Front half of a small tilting camera's housing. Everything is measured from the middle of the tilt axis: x left, z up, and "ahead" toward the lens.

The rear half meets it on the plane through the axis, with an outline of 31 × 14.4 and 3.2 mm corners, and fixing points (x, z) at (−9.5, 4.9) and (8.3, −4.9), reached from behind. The housing turns in two fixed walls, whose inner faces are at x ±15.8, in slots 5.9 wide. Leads must leave through the right-hand pivot and a 2 mm shaft through the left.

Inside, a 6 mm geared motor lies on the axis from x −3.5 to 13. Its last 6 mm are square, and 12 mN m must be taken there. The camera module's 6.6 mm barrel starts 7 ahead, its glass ends 11.1 ahead, and it sees 120°. A fixed stop meets the housing's top 7 ahead of the axis when it is level.

Nothing may sweep beyond a radius of 15. Annual quantity: 60,000.

Parting the housing through the tilt axis lets motor and camera be laid in, and splits each pivot into two half rounds that mould without a slide. The pivots are 5.6 mm thick, project 2.4 mm and have a 3.4 mm bore, wide enough for the leads on one side and the shaft on the other.

Three ribs at the left end, at z 0 and ±3.35, are recessed for the motor's square and take the 12 mN m, which is about 2 N across its 6 mm. They are 0.65 mm thick at the parting and 0.8 at the front; a solid block would be 3.7 mm thick with the cheek and about 7 mm deep, and would sink. A collar with a 6.7 mm bore centres the lens barrel, and two bosses take screws from behind.

The bezel, 24.4 × 13.6 mm, reaches 12 mm ahead, 0.9 mm past the glass, so the glass doesn't touch a flat surface first. With draft it is 6.5 mm high at the front on each side of the axis, so its edge sweeps √(12² + 6.5²) = 13.7 mm, inside the limit. The recess inside its rim is 1.5 mm deep, down to the housing's own front face, so the front beside the lens is 1.1 mm thick; a recess of 0.7 would leave 1.9, which sinks. The rim's front edge stands at least 5.6 mm from the lens's axis, out of the 120° view.

Black ABS, injection moulded, with 1.1 mm walls. The screw bosses, about 3.4 mm across, would sink if they were solid beyond the screws, so their holes run on to 9.4 ahead, where the taper ends them 0.9 mm wide. The mould's pins for these holes are slender, 1.2 mm at the root, so they are replaceable inserts. The thickest places left, about 1.7 mm, are where the rim and the bosses join the walls. Each cheek has a shallow oval, 0.12 to 0.17 mm deep on the drafted face, which needs a small slide.

The model, in CadQuery:

```python
"""Camera front."""

import math
import cadquery as cq

WALL = 1.1
DRAFT = 1.0
SCREW_PILOT, SCREW_BOSS = 1.1, 3.2
CAMERA = (31, 14.4, 10.5)  # width, height, depth ahead of the axis
BEZEL, LENS_D = (24.4, 13.6, 12), 6.6
TRUNNION = (5.6, 3.4, 2.4)
TILT_MOTOR = (6, -3.5, 13)  # diameter, ends along the axis
CAMERA_SCREWS = [(-9.5, 4.9), (8.3, -4.9)]


def rounded(width, high, r):
    return cq.Sketch().rect(width, high).vertices().fillet(r)


def post(x, z, y0, y1, d):
    """A drafted boss from its root y0 to its tip y1, or a cored hole from its mouth to its floor; d holds at y1."""
    length = abs(y1 - y0)
    root = d / 2 + length * math.tan(math.radians(DRAFT))
    way = cq.Vector(0, math.copysign(1, y1 - y0), 0)
    return cq.Workplane(obj=cq.Solid.makeCone(root, d / 2, length, cq.Vector(x, y0, z), way))


def camera_body(wall=0):
    """The front half of the housing, less a wall."""
    width, high, ahead = CAMERA
    start = 1 if wall else 0
    return (
        cq.Workplane("XZ", origin=(0, start, 0))
        .placeSketch(rounded(width - 2 * wall, high - 2 * wall, 3.2 - wall))
        .extrude(start + ahead - wall, taper=DRAFT)
        .faces("<Y")
        .edges()
        .fillet(2.6 - wall)
    )


half, ahead = CAMERA[0] / 2, CAMERA[2]
cavity, inside = camera_body(WALL), camera_body(WALL / 2)

# The shell and half of each trunnion
d, bore, length = TRUNNION
trunnions = (
    cq.Workplane("YZ")
    .moveTo(0, -d / 2)
    .threePointArc((-d / 2, 0), (0, d / 2))
    .close()
    .extrude(half + length, both=True)
)
part = camera_body().union(trunnions).cut(cavity)

# Three ribs hold the motor's square; a solid block would sink
motor_d, x0, x1 = TILT_MOTOR
spread = 2 * 12 * math.tan(math.radians(0.5))
ribs = (
    cq.Workplane("ZX", origin=(0, -12, 0))
    .pushPoints([(z, (x1 - 1.2 + half + 1) / 2) for z in (-3.35, 0, 3.35)])
    .rect(0.65 + spread, half + 1 - (x1 - 1.2) + spread)
    .extrude(12, taper=0.5)
)
part = part.union(ribs.intersect(inside))
for x, z in CAMERA_SCREWS:
    part = part.union(post(x, z, -12, 0, SCREW_BOSS).intersect(inside))

# Trunnion bore and the cradle of the tilt motor
part = part.cut(cq.Workplane("YZ").circle(bore / 2).extrude(half + length + 1, both=True))
part = part.cut(
    cq.Workplane("YZ", origin=(x0 - 0.1, 0, 0)).circle((motor_d + 0.1) / 2).extrude(x1 - x0 + 0.1)
)
part = part.cut(
    cq.Workplane("YZ", origin=(x1 - 6.1, 0, 0)).rect(motor_d + 0.1, motor_d + 0.1).extrude(6.15)
)

width, high, reach = BEZEL
bezel = (
    cq.Workplane("XZ", origin=(0, -(ahead - 2.4), 0))
    .placeSketch(rounded(width, high, 4.6))
    .extrude(reach - (ahead - 2.4), taper=4)
    .cut(cavity)
)
recess = (
    cq.Workplane("ZX", origin=(0, -(reach + 0.1), 0))
    .placeSketch(rounded(high - 2.4, width - 2.4, 3.4))
    .extrude(reach + 0.1 - ahead, taper=5)
)
part = part.union(bezel).cut(recess)  # leaves one wall's thickness beside the lens

# collar for the camera module
part = part.union(
    cq.Workplane("XZ", origin=(0, -7, 0)).circle((LENS_D + 2) / 2).extrude(ahead - 1 - 7)
)
part = part.cut(
    cq.Workplane("XZ", origin=(0, -6, 0)).circle((LENS_D + 0.1) / 2).extrude(reach - 6)
)

# The screw holes core the bosses down to the front wall
for x, z in CAMERA_SCREWS:
    part = part.cut(post(x, z, 1, -(ahead - WALL), SCREW_PILOT - 0.22))

backing = (
    cq.Workplane("ZX", origin=(0, -ahead, 0))
    .center(-0.6, half - (WALL + 0.4) / 2)
    .rect(5.6, WALL + 0.4)
    .extrude(ahead - 4.2, taper=DRAFT)
    .intersect(inside)
)
part = part.union(backing).union(backing.mirror("YZ"))

# The shallow oval on the housing's cheek
cheek_oval = (
    cq.Workplane("XY")
    .box(1.25, 2.8, 4.4)
    .edges("|X")
    .fillet(1.3)
    .translate((half - 0.25 + 1.25 / 2, -6.2, -0.6))
)
part = part.cut(cheek_oval).cut(cheek_oval.mirror("YZ"))

result = part
```
